We need the piston that turns the pinion in a small air actuator. Take the middle of its 6 H8 bore as origin, x along the bore, y away from the pinion, z up.

The covers' faces are at x ±14.4 and the piston must travel 3.2 mm each way before it lands on them. The pinion stands upright at y -5.5: module 0.5, 14 teeth, 20 degrees, profile shift 0.3. It pushes back with 7 N while air drives with up to 20 N from either side.

The bore is undercut within x ±4.2; neither seals nor guide rings may enter that stretch. Parts to carry: two lip seals 4 x 6 x 1.5, two split guide rings of 5 mm bore, 5.97 outside and 1 wide, and two 3 x 1.5 magnets facing +y. An M2 screw tip hangs at x 0, y 2.1, z 2.9. The fitter must be able to set the teeth upright from one end. 3,000 a year, unlubricated air.

The length follows from the travel: 28.8 - 6.4 = 22.4 mm. I turn it from stainless 303, then mill and cut the rack into the same piece and passivate it. At 5.85 across, the steel stays about 0.06 mm off the bore when the guide rings take the side load.

The guide rings sit at x ±7.95. At full travel a ring centred in its groove reaches in to 4.25, just outside the undercut. The seals go further out, at ±9.75, in grooves 1.7 wide. Between the guide rings the rack takes the middle 12.6 mm, eight gaps with a tooth at the centre.

The magnets sit in pockets in the back, sunk below the surface. A plain round back would pass only 0.3 mm under the screw tip, so a step 2.2 mm from the axis makes that 0.7. There is one on each side, so the piston may lie either way up. A slot 3 x 1.5 in one end, parallel to the teeth, takes a timing gauge.

The part in FreeCAD (millimetres):

```python
"""Piston. Along x, about its middle; the teeth point to -y."""

import math
import FreeCAD as App
import Part
from FreeCAD import Vector

M2 = (2, 0.4)
LEAD_IN = 0.3
BODY_L = 43
END_X = BODY_L / 2
BORE_Y = 5.5
COVER_L = 7.1
MODULE, TEETH, PRESSURE_ANGLE, SHIFT = 0.5, 14, 20, 0.3
BACKLASH = 0.03  # of the pair; with the piston's side play it is 0.7 degrees at the shaft
THINNING = BACKLASH / 2
RACK_GAPS = 8
PITCH_R = MODULE * TEETH / 2
RACK_PITCH = math.pi * MODULE
RACK_LINE_Y = PITCH_R + SHIFT * MODULE - BORE_Y
RACK_TIP_Y = RACK_LINE_Y - MODULE
PISTON_D, PISTON_L, RACK_FLAT_L, PISTON_CENTRE_D = 5.85, 22.4, 12.6, 1.6
KEY_SLOT_L, KEY_SLOT_W, KEY_SLOT_DEPTH = 3, 1.5, 1  # parallel to the teeth; takes the blade of the timing gauge
WEAR_X, WEAR_GROOVE_D, WEAR_GROOVE_W = 7.95, 5, 1.1  # the rings stay on the full bore through the whole stroke
SEAL_X = 9.75
SEAL_GROOVE_D = 4
SEAL_GROOVE_W = 1.7
MAGNET_X = 4
MAGNET_POCKET_D = 3.05
MAGNET_FLOOR_Y = 0.9
HALF_STROKE = END_X - COVER_L - PISTON_L / 2  # from mid travel until the piston lands on a cover
STEP_Y, STEP_Z, STEP_END_R = 0.7, 2.2, 3
STEP_L = 2 * HALF_STROKE + M2[0]
SIDES = (1, -1)
X, Y = Vector(1, 0, 0), Vector(0, 1, 0)


def cone_h(d):
    """Height of a 60 degree cone that is d across, for the centre."""
    return d / 2 / math.tan(math.radians(30))


def slot(a, b, r, depth):
    """A slot with round ends of radius r about a and b, extruded by the vector depth."""
    along = (b - a).normalize() * r
    side = along.cross(depth).normalize() * r
    outline = [
        Part.LineSegment(a + side, b + side),
        Part.Arc(b + side, b + along, b - side),
        Part.LineSegment(b - side, a - side),
        Part.Arc(a - side, a - along, a + side),
    ]
    return Part.Face(Part.Wire([e.toShape() for e in outline])).extrude(depth)


slope = math.tan(math.radians(PRESSURE_ANGLE))
gap_half = RACK_PITCH / 4 + THINNING / 2
mouth, root, root_y = gap_half + MODULE * slope, gap_half - 1.25 * MODULE * slope, RACK_LINE_Y + 1.25 * MODULE

piston = Part.makeCylinder(PISTON_D / 2, PISTON_L, Vector(-PISTON_L / 2, 0, 0), X)
piston = piston.makeChamfer(LEAD_IN, [e for e in piston.Edges if isinstance(e.Curve, Part.Circle)])
centre = Part.makeCone(PISTON_CENTRE_D / 2, 0, cone_h(PISTON_CENTRE_D), Vector(PISTON_L / 2, 0, 0), -X)
piston = piston.cut(centre)

# slot for the timing gauge, in the other end
key_z = (KEY_SLOT_L - KEY_SLOT_W) / 2
key_slot = slot(
    Vector(-PISTON_L / 2, 0, -key_z), Vector(-PISTON_L / 2, 0, key_z), KEY_SLOT_W / 2, X * KEY_SLOT_DEPTH
)
piston = piston.cut(key_slot)

# grooves for the wear rings and the seals
for x, d, w in ((WEAR_X, WEAR_GROOVE_D, WEAR_GROOVE_W), (SEAL_X, SEAL_GROOVE_D, SEAL_GROOVE_W)):
    for s in SIDES:
        start = Vector(s * x - w / 2, 0, 0)
        groove = Part.makeCylinder(PISTON_D, w, start, X).cut(Part.makeCylinder(d / 2, w, start, X))
        piston = piston.cut(groove)

# rack
points = [(-RACK_FLAT_L / 2, RACK_TIP_Y - PISTON_D / 2), (-RACK_FLAT_L / 2, RACK_TIP_Y)]
for i in range(RACK_GAPS):
    x = (i - (RACK_GAPS - 1) / 2) * RACK_PITCH
    points += [(x - mouth, RACK_TIP_Y), (x - root, root_y), (x + root, root_y), (x + mouth, RACK_TIP_Y)]
points += [(RACK_FLAT_L / 2, RACK_TIP_Y), (RACK_FLAT_L / 2, RACK_TIP_Y - PISTON_D / 2)]
outline = Part.makePolygon([Vector(x, y, -PISTON_D) for x, y in points + points[:1]])
piston = piston.cut(Part.Face(outline).extrude(Vector(0, 0, 2 * PISTON_D)))

# magnet pockets, open toward +y
for s in SIDES:
    pocket = Part.makeCylinder(MAGNET_POCKET_D / 2, PISTON_D / 2, Vector(s * MAGNET_X, MAGNET_FLOOR_Y, 0), Y)
    piston = piston.cut(pocket)

# steps that clear the tip of the M2 screw
for s in SIDES:
    z = s * (STEP_Z + STEP_END_R)
    step = slot(Vector(-STEP_L / 2, STEP_Y, z), Vector(STEP_L / 2, STEP_Y, z), STEP_END_R, Y * (PISTON_D / 2))
    piston = piston.cut(step)

result = piston.removeSplitter()
Part.show(result)
```
